Closing the underside of a small outdoor servo, this part seals it, takes heat from its power transistors and lets the lead out. From the centre of its underside, with x towards the output and z up, the case above meets it at z 6.5 with a tongue 1.02 mm wide and 0.65 mm high on a rounded 38×18.5 mm octagon, pressing a 0.8 mm O-ring; four M2 screws at x ±17.5, y ±8 have heads 3.8 mm across and 2 mm high, which must not stand out, over 2×0.5 mm sealing rings. The circuit board, 15.8 mm wide, spans x −17.65 to 13.9 with its underside at z 2.85 and transistors down to z 1.85, which press on a 1 mm soft pad; a rubber sleeve with a 3.44×6.64 mm neck, 1 mm long, snaps in at x 15. The host opening is 40.5×21.5 mm, and 5,000 are made a year.

The transistors need a metal floor close beneath them, so the base is milled from 6061-T6 flat bar in two set-ups and anodised.

A 1 mm floor fits the sleeve's neck and leaves 0.85 mm under the transistors, which squeezes the pad by 15%. The tray is 35.9 × 16.4 mm, 0.3 mm clear of the board on three sides. A 0.5 mm rim stands between the tray and the seal groove.

That groove is 1.1 mm wide and 1.3 mm deep. The tongue leaves 0.65 mm for the O-ring, a squeeze of 19%. The price is a wall of only 0.45 mm at the ends.

Four diagonal reliefs, 2.2 mm deep, take the 2 mm screw heads below the surface. In each, a 0.4 mm deep seat squeezes the small ring by a fifth. The sleeve's opening is 3.2 × 6.4 mm, so the rubber is pinched by 0.12 mm all round.

CAD program (CadQuery, mm):

```python
"""Base."""

from math import sqrt
import cadquery as cq

LENGTH, WIDTH = 40, 21
BASE_H = 6.5
CORNER_R, CORNER_CHAMFER = 3.5, 1.6  # output end, motor end
BASE_CHAMFER, RELIEF_W, RELIEF_H = 1.8, 4.2, 2.2
SCREW_X, SCREW_Y = 17.5, 8
SCREW_HOLE_D = 2.2
SEAL_LENGTH, SEAL_WIDTH, SEAL_CUT, SEAL_R = 38, 18.5, 5.7, 4  # the groove's centre line, an octagon
SEAL_GROOVE_W = 1.1
SEAL_GROOVE_DEPTH = 1.3
SCREW_RING_SEAT_D = 3.2
SCREW_RING_SEAT_H = 0.4
BASE_FLOOR, BASE_RIM, TRAY_LEAD_IN = 1, 0.5, 0.2
SLEEVE_X = 15
NECK_X = 3.2
NECK_Y = 6.4
NECK_R = 1.1
CASE_SCREWS = [(sx * SCREW_X, sy * SCREW_Y) for sx in (-1, 1) for sy in (-1, 1)]


def seal_outline(grow=0.0):
    """The octagon that passes inside the four screws; grow counts from the seal's centre line."""
    x, y = SEAL_LENGTH / 2 + grow, SEAL_WIDTH / 2 + grow
    c = SEAL_CUT + grow * (2 - sqrt(2))
    points = [
        (x, y - c), (x - c, y), (c - x, y), (-x, y - c),
        (-x, c - y), (c - x, -y), (x - c, -y), (x, c - y),
    ]
    return cq.Sketch().polygon(points + points[:1]).vertices().fillet(SEAL_R + grow)


def seal_band(width, depth):
    """The ring along the seal's centre line, from the top of the base down."""
    top = cq.Workplane("XY", origin=(0, 0, BASE_H))
    outer = top.placeSketch(seal_outline(width / 2)).extrude(-depth)
    inner = top.placeSketch(seal_outline(-width / 2)).extrude(-depth)
    return outer.cut(inner)


def tray_outline(inset=0.0):
    return seal_outline(-SEAL_GROOVE_W / 2 - BASE_RIM - inset)


# The body, rounded at the output end and chamfered at the motor end
base = (
    cq.Workplane("XY")
    .rect(LENGTH, WIDTH)
    .extrude(BASE_H)
    .edges("|Z and >X")
    .fillet(CORNER_R)
    .edges("|Z and <X")
    .chamfer(CORNER_CHAMFER)
    .faces("<Z")
    .edges()
    .chamfer(BASE_CHAMFER)
)

# A diagonal relief for each screw head, with the seat of its ring
for x, y in CASE_SCREWS:
    relief = (
        cq.Workplane("XY")
        .center(x + RELIEF_W * x / SCREW_X, y + RELIEF_W * y / SCREW_Y)
        .slot2D(2 * sqrt(2) * RELIEF_W + RELIEF_W, RELIEF_W, 45 if x * y > 0 else -45)
        .extrude(RELIEF_H)
    )
    base = base.cut(relief)
screws = cq.Workplane("XY").pushPoints(CASE_SCREWS)
base = base.cut(screws.circle(SCREW_RING_SEAT_D / 2).extrude(RELIEF_H + SCREW_RING_SEAT_H))
base = base.cut(screws.circle(SCREW_HOLE_D / 2).extrude(BASE_H))

# Tray with its lead-in, seal groove, and the sleeve's opening
base = base.cut(
    cq.Workplane("XY", origin=(0, 0, BASE_FLOOR)).placeSketch(tray_outline()).extrude(BASE_H)
)
tray_rim = max(base.faces(">Z").val().innerWires(), key=lambda w: w.Length())
base = base.newObject(tray_rim.Edges()).chamfer(TRAY_LEAD_IN)
base = base.cut(seal_band(SEAL_GROOVE_W, SEAL_GROOVE_DEPTH))
neck = (
    cq.Workplane("XY")
    .center(SLEEVE_X, 0)
    .rect(NECK_X, NECK_Y)
    .extrude(BASE_FLOOR)
    .edges("|Z")
    .fillet(NECK_R)
)
base = base.cut(neck)

result = base
```
